- Fills the space between a prosthetic thumb's metal plate and its soft sleeve, so that the thumb feels solid and the skin doesn't collapse.
- Datum: the thumb's pivot; X to the palm, Y to the fingertips.
- Plate: aluminium, 4.76 mm thick; its shank is 7 to 8 mm wide and it lies in the middle of the sleeve, but at 27 mm from the pivot the sleeve's middle is about 1.5 mm nearer the thumb side of the hand.
- Sleeve: lining about 18 mm wide and 15 to 17 mm deep along the upper shank; toward the root it flares, to about 28 mm wide and 20 mm deep at 27 mm from the pivot.
- Rubber tip cap: its mouth is a flat face through (37.6, 45.8), square to a line 55° up from X.
- Within about 25 mm of the pivot the skin must be free to fold.
- The sleeve is drawn on over the filler, which must not shift.
- Every gram counts. 500 a year.

Closed-cell PU foam is the lightest way to fill an odd-shaped gap. A loose foam piece would have to be slit to go round the plate and could creep when the sleeve is drawn on. So I mould it directly on the anodised and primed plate, which bonds it all round. The mould parts where the sleeve is deepest, so both halves release.

The outside follows the lining but stands 0.3 mm proud of it, so the foam presses lightly on the skin and leaves no gap. On each flat side of the plate this makes about 7 mm of foam near the cap, and at the lower end, where the sleeve flares, about 14 mm toward the thumb side of the hand and 11 mm on the other.

It starts flush against the cap's mouth and runs 32 mm down the shank. There it ends in a flat face, about 27 mm from the pivot, and leaves the root of the thumb empty for the folding skin.

The part in CadQuery (millimetres):

```python
"""Thumb filler."""

import math
import cadquery as cq


def polar(radius, angle, centre=(0, 0)):
    return centre[0] + radius * math.cos(math.radians(angle)), centre[1] + radius * math.sin(math.radians(angle))


WRIST_R = 28.8
SKIN_Z, WALL = 6.3, 1.9  # the height at which the skin starts at the wrist, and its thickness
LITTLE = [(-8, 34, 80, 21, 30), (-10.5, 35, 90, 18, 23.5), (-12, 35, 99, 16, 19), (-12.5, 35, 109, 15, 17.5), (-11, 35, 119, 15, 17), (-7.5, 35, 127, 15, 16),
          (-3.5, 35, 134, 14, 15), (1, 35, 140, 14, 14), (5, 35, 144.5, 12, 12), (8, 35, 146.5, 8, 8), (10, 35, 147.5)]
RING = [(-9, 17, 85, 20, 37.5), (-12.5, 17.5, 96, 19, 28), (-13.5, 18, 107, 17.5, 22), (-13.5, 18, 118, 16.5, 19.5), (-12, 18, 128, 16.5, 19), (-9, 18, 136.5, 16.5, 17.5),
        (-4.5, 18, 144.5, 16, 16), (1, 18, 152.5, 15, 14.5), (5.5, 18, 158.5, 14, 13.5), (8.5, 18, 163.5, 12, 11), (10, 18, 167, 8, 7), (10.5, 18, 168.5)]
FINGER_TIP = [(19, 158, 17, 16.5), (27, 161, 15, 14), (32, 164, 10, 9), (34, 165)]  # index and middle finger end alike, round the same tip cap
MIDDLE = [(-8.5, -2.5, 88, 21, 43.5), (-12.5, -2, 100, 20, 29), (-13, -2, 111, 19, 23), (-10.5, -1.5, 123, 18.5, 20.5), (-7, -1.5, 135, 18.5, 21.5), (-3, -1, 141.5, 18.5, 20.5),
          (2, -1, 148, 18, 17.5), (9.5, -0.5, 154, 17.5, 17), *((x, 0, *rest) for x, *rest in FINGER_TIP)]
INDEX = [(-7, -23, 88, 22.5, 32.5), (-9, -23, 100, 21.5, 27), (-8, -22.5, 111, 20, 23), (-6.5, -22, 123, 19, 21), (-3, -22, 135, 19, 21.5), (1.5, -21.5, 141.5, 19, 20.5),
         (7, -21, 148, 18, 18.5), (12.5, -20.5, 153.5, 17.5, 18), *((x, -20, *rest) for x, *rest in FINGER_TIP)]
THUMB = [(38, -11, 78, 40.5, 39), (49, -11.5, 88, 33, 23.5), (59, -10.5, 99.5, 23.5, 18.5), (64, -10, 110, 22, 20.5), (67.5, -10, 117.5, 21, 21),
         (72.5, -10, 124.5, 17, 16), (75.5, -10, 128.5, 11, 9), (75.5, -10, 131)]
KNUCKLES = {0: 0.5, 5: 1.2, 8: 0.5}  # row: how far the knuckle's corners stand out on index and middle finger
WEB = [(12.5, -23, 89.5), (20, -8, 94.5), (20, 6.5, 87.5)]  # the saddle between thumb and palm
BACK_FILL = [(60, 60, 55), (35, 35, 25), (0, -5, -10)]  # per cent by which the three valleys between the fingers are filled, row by row
PALM_FILL = (85, 85, 40)  # the same on the palm
PALM = [(14, -29, 29, -29, 29, 0), (22, -28.5, 30, -29, 29, 0), (31, -28, 31.5, -29.5, 30.5, 0), (40, -28, 34, -30, 34.5, 10),
        (50, -28, 39, -30.5, 39.5, 25), (61, -28, 43.5, -32.5, 44, 45), (72, -28.5, 48, -34, 45.5, 70)]
CROTCH = (4, 7, 4)  # how far the lining lies under each fork between two fingers, from the back to the palm
COLUMNS = 24  # points round the wrist
FOAM_SQUEEZE = 0.3  # so far the foam in the palm and in the working digits presses into the lining
THUMB_PIVOT = (29, 70)
ARM_PIN, HEEL_PIN = polar(23, 150, THUMB_PIVOT), polar(13, 250, THUMB_PIVOT)
CHASSIS_Y, GAP = 3, 26
DIGIT_T = 4.76
THUMB_LAYER = (GAP - DIGIT_T) / 2
THUMB_CAP = ((71.2, 122.4), 55, 6, 8.5, 8, 7)
TANG_CORNER = 1
TANG_ROOT = 3
EAR_R = 5
THUMB_OUTLINE = [(*HEEL_PIN, EAR_R), (60, 53, -27), (43.5, 100, 17)], [(29.5, 110, -26.5), (*ARM_PIN, EAR_R), (6.5, 60.5, -12)]
THUMB_FILL = 32
FILL_ZONE = (THUMB_FILL, 60)
THUMB_SIDES = (-30, 10)
THUMB_RINGS = 5  # rings of patches round the thumb, from the web to beyond the filler
THUMB_ENDS = (70, 155)  # flat ends of the thumb's room, measured along the thumb, well clear of the filler
SECTIONS = 13  # curves through which each ring is lofted


def mix(*terms):
    """The weighted mean of (weight, point) pairs."""
    total = sum(weight for weight, _ in terms)
    return tuple(sum(weight * point[i] for weight, point in terms) / total for i in range(3))


def digit(rows, knuckles=None):
    """Eight points round each row, square to the digit: from its back, past the thumb side, to the palm side."""
    loops = []
    for k, (x, y, z, width, depth) in enumerate(rows[:-1]):
        before, after = rows[max(k - 1, 0)], rows[k + 1]
        lean = math.atan2(after[0] - before[0], after[2] - before[2])
        proud = (knuckles or {}).get(k, 0)
        section = [(depth / 2 * math.cos(n * math.pi / 4) + proud * (n in (1, 7)), width / 2 * math.sin(n * math.pi / 4)) for n in range(8)]
        loops.append([(x - back * math.cos(lean), y - side, z + back * math.sin(lean)) for back, side in section])
    return loops


def palm_loops(top):
    """The loops from the round wrist up to the loop round knuckles and thumb."""
    wrist = [(*polar(WRIST_R, 360 * k / COLUMNS - 30), SKIN_Z) for k in range(COLUMNS)]
    loops, faded, level = [top], top, sum(p[2] for p in top) / COLUMNS
    for z, x0, x1, y0, y1, share in PALM[::-1]:
        faded = [mix((1, faded[k - 1]), (14, faded[k]), (1, faded[(k + 1) % COLUMNS])) for k in range(COLUMNS)]
        xs, ys, _ = zip(*(mix((100 - share, w), (share, p)) for w, p in zip(wrist, faded)))
        wave = ((z - SKIN_Z) / (level - SKIN_Z)) ** 1.5
        loops.append([(x0 + (x1 - x0) * (x - min(xs)) / (max(xs) - min(xs)), y0 + (y1 - y0) * (y - min(ys)) / (max(ys) - min(ys)), z + (p[2] - level) * wave)
                      for x, y, p in zip(xs, ys, faded)])
    return [wrist, *loops[::-1]]


def cage():
    """Points and quads of the whole hand, the forks, and the number of the thumb's first quad: neighbouring fingers share three points where they part.
    The wrist's points come first."""
    fingers, thumb, knuckles = [digit(LITTLE), digit(RING), digit(MIDDLE, KNUCKLES), digit(INDEX, KNUCKLES)], digit(THUMB), []
    for k, (fills, cushion) in enumerate(zip(BACK_FILL, PALM_FILL)):
        little, ring, middle, index = row = [finger[k] for finger in fingers]
        for a, b, fill in zip(row, row[1:], fills):
            a[1] = b[7] = mix((100 - fill, a[1]), (100 - fill, b[7]), (fill, a[0]), (fill, b[0]))
            a[2] = b[6] = mix((1, a[2]), (1, b[6]))
            a[3] = b[5] = mix((100 - cushion, a[3]), (100 - cushion, b[5]), (cushion, a[4]), (cushion, b[4]))
        knuckles.append([*index[4:6], *middle[4:6], *ring[4:6], *little[4:], *little[:2], *ring[:2], *middle[:2], *index[:4]])
    knuckles[0][:3] = thumb[0][1], thumb[0][0], thumb[0][7] = WEB
    tubes = [palm_loops(thumb[0][4:7] + knuckles[0][2:] + thumb[0][1:4]), knuckles, thumb, *(finger[len(knuckles) - 1:] for finger in fingers)]
    quads = [(a[k - 1], a[k], b[k], b[k - 1]) for tube in tubes for a, b in zip(tube, tube[1:]) for k in range(len(a))]
    first = quads.index((thumb[0][-1], thumb[0][0], thumb[1][0], thumb[1][-1]))
    for loops, rows in zip([*fingers, thumb], (LITTLE, RING, MIDDLE, INDEX, THUMB)):
        quads += [(loops[-1][k - 2], loops[-1][k - 1], loops[-1][k], rows[-1]) for k in range(0, 8, 2)]
    number = {p: n for n, p in enumerate(dict.fromkeys(tubes[0][0] + [p for quad in quads for p in quad]))}
    forks = {number[p]: depth for finger in fingers[:-1] for p, depth in zip(finger[len(knuckles) - 1][1:4], CROTCH)}
    return list(number), [[number[p] for p in quad] for quad in quads], forks, first


def poles(points, quads):
    """Catmull-Clark poles: the inner one at each corner of each quad, and the point of the surface at each point of the cage."""
    count = [0] * len(points)
    for quad in quads:
        for v in quad:
            count[v] += 1
    inner = {(q[k], q[k - 3]): mix((4 if q[k] < COLUMNS else count[q[k]], points[q[k]]), (2, points[q[k - 3]]), (2, points[q[k - 1]]), (1, points[q[k - 2]]))
             for q in quads for k in range(4)}
    fans = [[] for _ in points]
    for (v, _), pole in inner.items():
        fans[v].append((1, pole))
    rim = [mix((1, points[(v - 1) % COLUMNS]), (4, points[v]), (1, points[(v + 1) % COLUMNS])) for v in range(COLUMNS)]
    return inner, rim + [mix(*fans[v]) for v in range(COLUMNS, len(points))]


def patches(targets, quads, passes):
    """The 4 x 4 Bezier poles of a smooth surface on each quad; each pass draws it closer to the targets."""
    points = targets
    for _ in range(passes):
        points = [mix((1, p), (1, target), (-1, reached)) for p, target, reached in zip(points, targets, poles(points, quads)[1])]
    inner, corner = poles(points, quads)
    behind = {(q[k], q[k - 1]): inner[q[k], q[k - 3]] for q in quads for k in range(4)}

    def edge(v, w):
        return mix((2, points[v]), (1, points[w])) if max(v, w) < COLUMNS else mix((1, inner[v, w]), (1, behind[v, w]))

    return [[[corner[a], edge(a, d), edge(d, a), corner[d]], [edge(a, b), inner[a, b], inner[d, a], edge(d, c)],
             [edge(b, a), inner[b, c], inner[c, d], edge(c, d)], [corner[b], edge(b, c), edge(c, b), corner[c]]] for a, b, c, d in quads]


def lining(depth):
    """The Bezier poles round the thumb, ring by ring, of the surface so deep inside the outer skin."""
    targets, quads, forks, first = cage()
    spots, normals = {}, {v: cq.Vector(0, 0, 0) for v in range(len(targets))}
    for n, quad in zip(patches(targets, quads, 2), quads):
        corners = (n[0][0], n[3][0], n[3][3], n[0][3])
        following = (n[1][0], n[3][1], n[2][3], n[0][2])
        previous = (n[0][1], n[2][0], n[3][2], n[1][3])
        for v, *places in zip(quad, corners, following, previous):
            spot, ahead, back = (cq.Vector(*p) for p in places)
            spots[v] = spot
            normals[v] += (ahead - spot).cross(back - spot).normalized() if v >= COLUMNS else cq.Vector(*targets[v][:2])
    walls = {v: normal.normalized() * depth for v, normal in normals.items()}
    walls.update({v: cq.Vector(normals[v].x, 0, normals[v].z).normalized() * under for v, under in forks.items()})
    nets = patches([(spots[v] - walls[v]).toTuple() for v in range(len(targets))], quads, 12)
    return [nets[first + 8 * k:first + 8 * k + 8] for k in range(THUMB_RINGS)]


def section(ring, t):
    """The poles of the eight curves round a ring, at the share t of its length."""
    weights = ((1 - t) ** 3, 3 * t * (1 - t) ** 2, 3 * t ** 2 * (1 - t), t ** 3)
    return [[mix(*zip(weights, row)) for row in net] for net in ring]


def beziers(curves):
    return [cq.Edge.makeBezier([cq.Vector(*p) for p in curve]) for curve in curves]


def ring_faces(ring):
    """The eight faces of a ring."""
    wires = [cq.Wire.assembleEdges(beziers(section(ring, n / (SECTIONS - 1)))) for n in range(SECTIONS)]
    return [face for face in cq.Solid.makeLoft(wires).Faces() if len(face.Edges()) == 4]


def end_faces(curves, angle, level):
    """Straight walls from the end of the last ring to a flat end, square to the thumb."""
    along_x, along_z = polar(1, angle)

    def flatten(p):
        way = level - p[0] * along_x - p[2] * along_z
        return p[0] + way * along_x, p[1], p[2] + way * along_z

    rim = beziers([[flatten(p) for p in curve] for curve in curves])
    walls = [cq.Face.makeRuledSurface(a, b) for a, b in zip(beziers(curves), rim)]
    return [*walls, cq.Face.makeFromWires(cq.Wire.assembleEdges(rim))]


def within(depth, angle):
    """All that lies inside that surface in the thumb."""
    rings = lining(depth)
    faces = [face for ring in rings for face in ring_faces(ring)]
    faces += end_faces(section(rings[0], 0), angle, THUMB_ENDS[0])
    faces += end_faces(section(rings[-1], 1), angle, THUMB_ENDS[1])
    return cq.Workplane(obj=cq.Solid.makeSolid(cq.Shell.makeShell(faces)))


def belt(circles, origin=(0, 0)):
    """The wire of a belt drawn round circles (x, y, radius), anticlockwise; a minus radius presses it in, and 0 is a corner."""
    centres = [(cq.Vector(x - origin[0], y - origin[1]), r) for x, y, r in circles]
    runs = []
    for (a, ra), (b, rb) in zip(centres, centres[1:] + centres[:1]):
        course = math.atan2(b.y - a.y, b.x - a.x) - math.asin(round((rb - ra) / (b - a).Length, 12))
        way = cq.Vector(math.cos(course), math.sin(course))
        right = way.cross(cq.Vector(0, 0, 1))
        runs.append((a + right * ra, b + right * rb, way))
    edges = []
    for (_, end, way), (start, stop, _) in zip(runs[-1:] + runs, runs):
        if (start - end).Length > 1e-6:
            edges.append(cq.Edge.makeTangentArc(end, way, start))
        if (stop - start).Length > 1e-6:
            edges.append(cq.Edge.makeLine(start, stop))
    return cq.Wire.assembleEdges(edges)


def tang(cap, roots=(-TANG_ROOT, -TANG_ROOT)):
    """The end of a digit that its tip cap goes over; roots: the signed radii by which it leaves the digit."""
    nose, angle, _, _, length, width = cap
    corners = [(*polar(-TANG_CORNER, angle, polar(side * (width / 2 - TANG_CORNER), angle + 90, nose)), TANG_CORNER) for side in (-1, 1)]
    first, last = ((*polar(-length - TANG_CORNER, angle, polar(side * (width / 2 - r), angle + 90, nose)), r) for side, r in zip((-1, 1), roots))
    return [first, *corners, last]


def make_thumb():
    back, pad_side = THUMB_OUTLINE
    outline = belt([*back, *tang(THUMB_CAP, (-TANG_ROOT, TANG_ROOT)), *pad_side], THUMB_PIVOT)
    return cq.Workplane("XY").add(outline).toPending().extrude(DIGIT_T)


def digit_filler(plate, pivot, layer, cap, foot, sides):
    """Closed-cell PU foam, moulded on the primed plate; it presses lightly on the lining. foot: the middle of its lower face."""
    angle = cap[1]
    room = (
        within(WALL - FOAM_SQUEEZE, angle)
        .translate((-pivot[0], layer - CHASSIS_Y, -pivot[1]))
        .rotate((0, 0, 0), (1, 0, 0), -90)
    )
    return (
        cq.Workplane("XY")
        .box(*FILL_ZONE, sides[1] - sides[0], centered=(False, True, False))
        .rotate((0, 0, 0), (0, 0, 1), angle)
        .translate((foot[0] - pivot[0], foot[1] - pivot[1], CHASSIS_Y - layer - sides[1]))
        .intersect(room, clean=False)
        .cut(plate, clean=False)
    )


nose, angle, _, _, length, _ = THUMB_CAP

result = digit_filler(make_thumb(), THUMB_PIVOT, THUMB_LAYER, THUMB_CAP, polar(-length - THUMB_FILL, angle, nose), THUMB_SIDES)
```
